Does the carrier have a bin on board? A small optical sensor inside its tower has to look up and see. Design its holder, 200 a year.

The datum lies on the tower side's inner face, midway between two 4.5 mm holes that are 37 mm apart on a level line. Screws come through them from outside, and nobody can reach a nut behind. The face leans 9.5° from vertical, inward at the top.

The sensor is an M12 barrel, 50 mm long, 20 g, with two nuts 15 mm across flats. Its axis must lean 15° from vertical, inward, and pass a point 37 mm in and 98 mm up from the datum, midway between the holes. There it looks through a window in an upright liner, whose outer face also stands 37 mm in. The bin's floor is 199 mm up; the sensor works from 30 to 200 mm. It must keep its aim while the vehicle shakes. Indoors.

The sensor needs a seat square to its own axis, on a wall that leans the other amount. A single fold of 95.5° sets both angles: 90 + 15 − 9.5. Laser cutting and folding 2 mm aluminium 5052 gives that without any adjustment, and tumbling clears the edges.

The leg is 55 mm wide at the screws and narrows to 28 mm at the shelf. It carries two M4 clinch nuts, since the screws arrive from outside.

The shelf starts 57 mm above the screws. Its 12.3 mm hole sits 16 mm out from the wall, which puts the axis on the given line and leaves room for the nuts. The shelf ends 10 mm beyond the hole's centre, about 2.5 mm short of the liner.

With 20 mm of the barrel above the shelf, the lens is about 130 mm from the bin's floor, inside the sensor's range.

CAD program (CadQuery, mm):

```python
"""Sensor bracket, drawn where it sits in the vehicle: z is the height above the ground, +y points inward, and the brief's datum lies at (135.5, -123.1, 642.7)."""

import math
import cadquery as cq

THICK = 2
BEND_R = 2
CLINCH_HOLE = {3: 4.2, 4: 5.4, 5: 6.4}
SONIC_D = 12
PANEL_PLAY = 0.3
LEAN = 9.5
HEAD_Y = 103
CREASE_Z = 775
SENSOR_HOLES_X, SENSOR_HOLES_Z = (117, 154), (643, 732)
SENSOR_AIM = 15
SENSOR_SHELF_Z = 700
SENSOR_OUT = 16
SENSOR_SHELF_W = 28


def tan(degrees):
    return math.tan(math.radians(degrees))


def cos(degrees):
    return math.cos(math.radians(degrees))


def sin(degrees):
    return math.sin(math.radians(degrees))


def side_y(z):
    """Half the tower's width at that height."""
    return HEAD_Y + (CREASE_Z - z) * tan(LEAN)


X = cq.Vector(1, 0, 0)
SIDE_NORMAL = cq.Vector(0, -cos(LEAN), sin(LEAN))
SENSOR_X = sum(SENSOR_HOLES_X) / 2
SENSOR_WAY = cq.Vector(0, sin(SENSOR_AIM), cos(SENSOR_AIM))


def inside_left(x, z):
    """A point on the inner face of the left tower side."""
    return cq.Vector(x, -side_y(z), z) - SIDE_NORMAL * THICK


(front, rear), z, half = SENSOR_HOLES_X, SENSOR_HOLES_Z[0], SENSOR_SHELF_W / 2
angle = 90 + SENSOR_AIM - LEAN
back = (BEND_R + THICK) * tan(angle / 2)  # setback of the bend from the fold

# The leg against the tower side, up to the bend
leg = cq.Plane(inside_left(SENSOR_X, z), X, SIDE_NORMAL)
wide = (rear - front) / 2 + 9
low = 9 / cos(LEAN)
neck = (SENSOR_SHELF_Z - 20 - z) / cos(LEAN)
top = (SENSOR_SHELF_Z - z) / cos(LEAN) - back
outline = [(-wide, -low), (wide, -low), (wide, low), (half, neck), (half, top), (-half, top), (-half, neck), (-wide, low)]
leg_face = (
    cq.Sketch()
    .polygon([*outline, outline[0]])
    .vertices("not >Y")
    .fillet(4)
    .reset()
    .push([(x - SENSOR_X, 0) for x in SENSOR_HOLES_X])
    .circle(CLINCH_HOLE[4] / 2, mode="s")
    .reset()
)
bracket = cq.Workplane(leg).placeSketch(leg_face).extrude(-THICK)

# The bend, from the leg's upper end
bend = (
    cq.Workplane(cq.Plane(leg.toWorldCoords((0, top, 0)), X, leg.yDir))
    .center(0, THICK / 2)
    .rect(SENSOR_SHELF_W, THICK)
    .revolve(angle, (0, BEND_R + THICK / 2), (-1, BEND_R + THICK / 2))
)

# The shelf that carries the sensor
length = SENSOR_OUT + 10
shelf_face = (
    cq.Sketch()
    .polygon([(-half, back), (half, back), (half, length), (-half, length), (-half, back)])
    .vertices(">Y")
    .fillet(4)
    .reset()
    .push([(0, SENSOR_OUT)])
    .circle((SONIC_D + PANEL_PLAY) / 2, mode="s")
    .reset()
)
shelf = (
    cq.Workplane(cq.Plane(inside_left(SENSOR_X, SENSOR_SHELF_Z), X, SENSOR_WAY))
    .placeSketch(shelf_face)
    .extrude(-THICK)
)

result = bracket.union(bend).union(shelf)
```
